Beside the inboard end of a drone's left control surface, the wing's hollow tail is open and must be closed and held in shape. Positions are from the hinge axis. The surface's end is 4.5 mm outboard of this part and swings 25° up and down, so nothing may reach toward it. The rear spar's back face is 50 mm ahead, where the skins are 59 mm apart. They close in a wedge to nothing 212 mm behind. Its middle leaves the spar level, 4 mm below the hinge axis, curves up over the first 42 mm and then rises 8° aft, through the axis. From about 20 mm inboard of this part, the last 14 mm are filled with adhesive. Upper and lower skins, 0.46 and 0.38 mm, and the spar are all to be joined to it. It sees air pressure up to about 0.75 kPa and salt air. We build 12 left wings a year.

The load is light, so the rib can be as thin as the upper skin: 0.46 mm 5052-H32, laser-cut and folded. It is bonded by flanges 13 mm wide, one on the spar and the others on the skins. All point inboard, away from the moving surface.

The wedge sets the problem. A bending tool needs about 23 mm between two facing flanges, and the rib is thinner than that from 109 mm behind the hinge. From there the lower and upper flanges take turns, so each can still be folded.

The rib ends 36 mm ahead of the trailing edge, where the wedge is about 8 mm high and the rib 5 mm. Behind it, adhesive must join the skins and close the wedge.

The web has no holes. Two, 38 and 28 mm across, would save only 2 g, and the tail would stand open to salt air. The gaps round the rib's edge, up to 8 mm high by the spar, would let it in too, so they are filled with the trailing edge's adhesive as the skins are bonded on, flush with the rib's outboard face. The last 36 mm behind the rib need the same. The trailing edge's designer is asked to carry the adhesive about 20 mm further out, to that face, and to fill 36 mm there instead of 14 mm. That takes about 3 cm³ more.

The model, in build123d:

```python
"""Inner closing rib. Closes the wing's tail beside the elevon."""

import math
from bisect import bisect
from build123d import *

CHORD_Z = 545  # the wings' chord plane above the floor
ROOT_X = 700
TIP_X = 3020
ROOT_LE, ROOT_CHORD, LE_SWEEP, TE_SWEEP = 1125, 1105, 36.5, 26.7
WEDGE, STRAIGHT, NOSE_POWER, FOIL_PEAK, CAMBER = 0.1, 0.66, 2.2, 0.6, 0.11  # a section of 12 %, a wedge from 66 % of the chord on
REFLEX, REFLEX_X, REFLEX_BLEND = 7, 1450, 48  # behind the rear spar the wing turns up by this angle, from nothing at the root to all of it at this station, over this length
LINES = [  # x, leading edge, trailing edge, aerofoil above and below, hump above and below
    (0, -10, 3160, 178, 192, 174, 105),
    (100, 42, 3112, 170, 182, 160, 101),
    (200, 172, 2945, 150, 156, 126, 92),
    (275, 295, 2700, 131, 130, 90, 76),
    (350, 440, 2420, 113, 106, 47, 48),
    (425, 600, 2282, 99, 89, 17, 20),
    (500, 765, 2228, 87, 78, 4, 5),
    (575, 930, 2206, 78, 72, 0, 0),
    (650, 1068, 2210, 71, 69, 0, 0)]
WATERLINE = [(-20, 496), (200, 511), (600, 533), (1000, 544), (1100, CHORD_Z)]  # y and z of the parting between the skins
HUMP_LENGTH, HUMP_PEAK, HUMP_EDGE = 2100, 0.29, 0.003
SLIP = 0.05
UPPER, LOWER = 1, -1
TAB_LEG, TAB_GAP, TAB_RELIEF, TAB_SAG, TAB_LENGTHS = 13, 4, 1.5, 0.25, (16, 130)  # ribs and frames have flanges, parted into straight tabs that follow the skin within a glue line
TAB_ROOM, TAB_BOND = 23, 0.05  # the brake's punch needs so much between two flanges; the glue line at a tab's corners
MAIN_SPAR, REAR_SPAR = 0.33, 0.67
WING_RIB_T = 0.46
RIB_NOTCH = 10
SPARS = {"main": (MAIN_SPAR, 0.335, 0.37, 1.52, 4), "rear": (REAR_SPAR, 0.666, 0.638, 0.91, 2.5)}  # web, flange root and edge along the chord, thickness, bend radius
ELEVON_X = 1600
ELEVON_SPAN = 1360
HINGE_BACK = 50
ELEVON_GAP = 2.5
END_RIBS = (-ELEVON_GAP - 2, ELEVON_SPAN + ELEVON_GAP + 2)
X, Y, Z = Vector(1, 0, 0), Vector(0, 1, 0), Vector(0, 0, 1)


def tan(degrees):
    return math.tan(math.radians(degrees))


def batten(rows, start=None, end=None):
    """A fair curve through (x, value) rows with the given end slopes; it runs on straight past the last row."""
    xs, ys = zip(*rows)
    steps = [b - a for a, b in zip(xs, xs[1:])]
    rates = [(b - a) / h for a, b, h in zip(ys, ys[1:], steps)]
    slopes = [rates[0] if start is None else start, *rates[1:], rates[-1] if end is None else end]
    for _ in range(40):
        for i in range(1, len(xs) - 1):
            a, b = steps[i - 1], steps[i]
            slopes[i] = (3 * (rates[i - 1] * b + rates[i] * a) - b * slopes[i - 1] - a * slopes[i + 1]) / (2 * (a + b))

    def value(x):
        if x >= xs[-1]:
            return ys[-1] + slopes[-1] * (x - xs[-1])
        i = max(bisect(xs, x) - 1, 0)
        t = (x - xs[i]) / steps[i]
        return (1 - t) ** 2 * ((1 + 2 * t) * ys[i] + t * steps[i] * slopes[i]) + t * t * ((3 - 2 * t) * ys[i + 1] + (t - 1) * steps[i] * slopes[i + 1])
    return value


ROOT_HEIGHT, TAPER = WEDGE * FOIL_PEAK * ROOT_CHORD, tan(TE_SWEEP) - tan(LE_SWEEP)
ROOT_LINE = (ROOT_X, ROOT_LE, ROOT_LE + ROOT_CHORD, ROOT_HEIGHT, ROOT_HEIGHT, 0, 0)
WING_SLOPES = (tan(LE_SWEEP), tan(TE_SWEEP), WEDGE * FOIL_PEAK * TAPER, WEDGE * FOIL_PEAK * TAPER, 0, 0)
BATTENS = [batten([(row[0], row[k + 1]) for row in (*LINES, ROOT_LINE)], 0, slope) for k, slope in enumerate(WING_SLOPES)]
waterline = batten(WATERLINE, None, 0)


def reflex(x, aft):
    """How far the wing has turned up, at a distance behind its rear spar."""
    grown, aft = min(max((abs(x) - ROOT_X) / (REFLEX_X - ROOT_X), 0), 1), max(aft, 0)
    return tan(REFLEX) * grown ** 3 * (10 - 15 * grown + 6 * grown ** 2) * (aft ** 2 / (2 * REFLEX_BLEND) if aft < REFLEX_BLEND else aft - REFLEX_BLEND / 2)


def mould(x, s, side):
    """The inside of the skin at station x and chord fraction s."""
    le, te, above, below, hump_above, hump_below = (line(abs(x)) for line in BATTENS)
    y, fore = le + s * (te - le), max(1 - s / STRAIGHT, 0)
    q = min(max(te - y, 0) / HUMP_LENGTH, 1)
    foil = (1 - s) * math.sqrt(1 - fore ** NOSE_POWER) / FOIL_PEAK
    hump = (math.sqrt(q + HUMP_EDGE) - math.sqrt(HUMP_EDGE)) * (1 - q) ** 2 / (HUMP_PEAK - math.sqrt(HUMP_EDGE) / 2)
    height = foil * above + hump * max(hump_above, 0) if side == UPPER else foil * below + hump * max(hump_below, 0)
    return Vector(x, y, waterline(y) + CAMBER * (te - le) * s * fore ** 2 + reflex(x, (s - REAR_SPAR) * (te - le)) + side * height)


def fraction(x, y):
    le, te = BATTENS[0](abs(x)), BATTENS[1](abs(x))
    return (y - le) / (te - le)


def closed(*runs):
    """A closed wire of curves and corner points, joined by straight lines."""
    ends = [(run @ 0, run @ 1) if isinstance(run, Edge) else (Vector(run), Vector(run)) for run in runs]
    edges = []
    for run, (_, a), (b, _) in zip(runs, ends, ends[1:] + ends[:1]):
        edges += [run] * isinstance(run, Edge) + ([Edge.make_line(a, b)] if (b - a).length > 1e-4 else [])
    return Wire(edges)


def seat(at, z, x=None):
    return Plane(origin=at, z_dir=z, x_dir=x).location


def flange(a, b, t, r, leg, leg_end=None, angle=90.0):
    """Bend and leg on the edge a-b of a sheet that lies left of it, from z = 0 to t; the leg folds up."""
    a, b = Vector(a), Vector(b)
    along = (b - a).normalized()
    out, centre = along.cross(Z), a + Z * (t + r)

    def at(radius, turn):
        return centre + (out * math.sin(math.radians(turn)) - Z * math.cos(math.radians(turn))) * radius
    bend = Solid.revolve(Face(closed(a, b, b + Z * t, a + Z * t)), angle, Axis(centre, -along))
    way, foot = out * math.cos(math.radians(angle)) + Z * math.sin(math.radians(angle)), at(r + t, angle)
    plate = Face(closed(foot, foot + (b - a), foot + (b - a) + way * (leg_end or leg), foot + way * leg))
    return [bend, Solid.extrude(plate, at(r, angle) - foot)]


def tab(a, b, out, t):
    """A flange whose outer face looks along `out` and meets the sheet's underside from a to b: the edge at which its bend starts, and its angle."""
    angle = math.degrees(math.acos(-out.Z))
    inward = Z.cross(b - a).normalized() * (2 * t * tan(angle / 2))
    return a + inward, b + inward, angle


def skin_tabs(frame, side, runs, t, leg=TAB_LEG):
    """The tabs by which a web on an upright frame is bonded to one skin, anticlockwise round the web. Runs lie along the frame's x."""
    def height(u, w):
        p = frame.from_local_coords((u, 0, w))
        return mould(p.X, fraction(p.X, p.Y), side).Z - frame.origin.Z

    def parted(u0, u1):
        a, middle, b = (Vector(u, height(u, leg / 2)) for u in (u0, (u0 + u1) / 2, u1))
        chord, gap = (b - a).length, TAB_GAP / 2 * (u1 - u0) / (b - a).length
        if chord < 2 * TAB_LENGTHS[0] + TAB_GAP or chord < TAB_LENGTHS[1] and (middle - a).cross(b - a).length < TAB_SAG * chord:
            return [(u0, u1)]
        return parted(u0, middle.X - gap) + parted(middle.X + gap, u1)
    tabs = []
    for u0, u1 in sorted(span for run in runs for span in parted(*sorted(run))):
        rise, lean = height(u1, leg / 2) - height(u0, leg / 2), (height((u0 + u1) / 2, leg) - height((u0 + u1) / 2, 0)) / leg
        a, along, out = Vector(u0, height(u0, 0)), Vector(u1 - u0, rise), Vector(-rise / (u1 - u0), 1, -lean).normalized() * side
        across = along.cross(out).normalized() * (side * leg)
        room = min((height(p.X, p.Z) - p.Y) * out.Y for p in (a + along * (i / 6) + across * (j / 2) for i in range(7) for j in range(3)))
        a += Y * ((room - TAB_BOND) / out.Y)
        tabs.append(tab(*(a, a + along)[::-side], out, t))
    return tabs[::-side]


def notched(tabs, depth=lambda a, b: TAB_RELIEF):
    """The corners of a web's edge along a row of tabs, with a relief between each two."""
    corners = list(tabs[0][:2])
    for (a, b, _), (c, d, _) in zip(tabs, tabs[1:]):
        corners += [b + Z.cross(b - a).normalized() * depth(b, c), c + Z.cross(d - c).normalized() * depth(b, c), c, d]
    return corners


def staggered(first, narrow, last):
    """Runs of tabs for the lower and the upper skin; where a rib is too thin for two flanges, they take turns."""
    middle = (narrow + last) / 2
    return [(first, narrow), (middle + TAB_GAP, last)], [(first, middle - TAB_GAP)]


def folds(tabs, t, leg=TAB_LEG):
    return [solid for a, b, angle in tabs for solid in flange(a, b, t, t, leg - 2 * t * tan(angle / 2), angle=angle)]


def spar_way(which):
    """A spar's direction in plan."""
    return Vector(1, tan(LE_SWEEP) + SPARS[which][0] * TAPER, 0).normalized()


def web_y(which, x):
    return mould(x, SPARS[which][0], UPPER).Y


HINGE_WAY = spar_way("rear")
HINGE_AFT = Z.cross(HINGE_WAY)
HINGE_Z = CHORD_Z + reflex(TIP_X, HINGE_BACK / HINGE_AFT.Y)
HINGE_START = Vector(ELEVON_X, web_y("rear", ELEVON_X) + HINGE_BACK / HINGE_AFT.Y, HINGE_Z)
HINGE_PLACE = seat(HINGE_START, HINGE_WAY, HINGE_AFT)  # x aft, y up, z outward along the hinge
ELEVON_SLOPE = WEDGE * (HINGE_AFT.Y - HINGE_AFT.X * tan(TE_SWEEP))


def elevon_height(along):
    """Half the depth of the mould line at the hinge."""
    p = HINGE_START + HINGE_WAY * along
    return WEDGE * (BATTENS[1](p.X) - p.Y)


CLOSING_FRAMES = [Plane(HINGE_PLACE * seat((0, 0, along), Z * way, X * way)) for along, way in zip(END_RIBS, (-1, 1))]  # their flanges point away from the elevon
k = 0
hand = 1

frame, way, t, h = CLOSING_FRAMES[k], (-1, 1)[k], WING_RIB_T, elevon_height(END_RIBS[k])
fore, aft = 2 * t + SLIP - HINGE_BACK, h / ELEVON_SLOPE - 36
runs = staggered(fore + 5, (h - TAB_ROOM / 2) / ELEVON_SLOPE, aft)
lower, upper = (skin_tabs(frame, side, [(way * a, way * b) for a, b in row], t) for side, row in zip((LOWER, UPPER), runs))
high, low = (mould(frame.origin.X, REAR_SPAR, side).Z - HINGE_Z - side * RIB_NOTCH for side in (UPPER, LOWER))
end = (Vector(way * fore, high), Vector(way * fore, low))[::way]
rows, tail = [notched(lower), notched(upper)][::way], max(notched(lower), key=lambda p: way * p.X)
with BuildPart() as rib:
    with BuildSketch():
        add(Face(closed(*rows[0], tail + Y * TAB_GAP, *rows[1], end[0] + Y * (2 * way), end[1] - Y * (2 * way))))
    extrude(amount=t)  # without lightening holes: it keeps salt air out
    add(folds([*lower, *upper, (*end, 90)], t))
    if hand < 0:
        mirror(about=Plane.XZ, mode=Mode.REPLACE)

result = rib.part
```
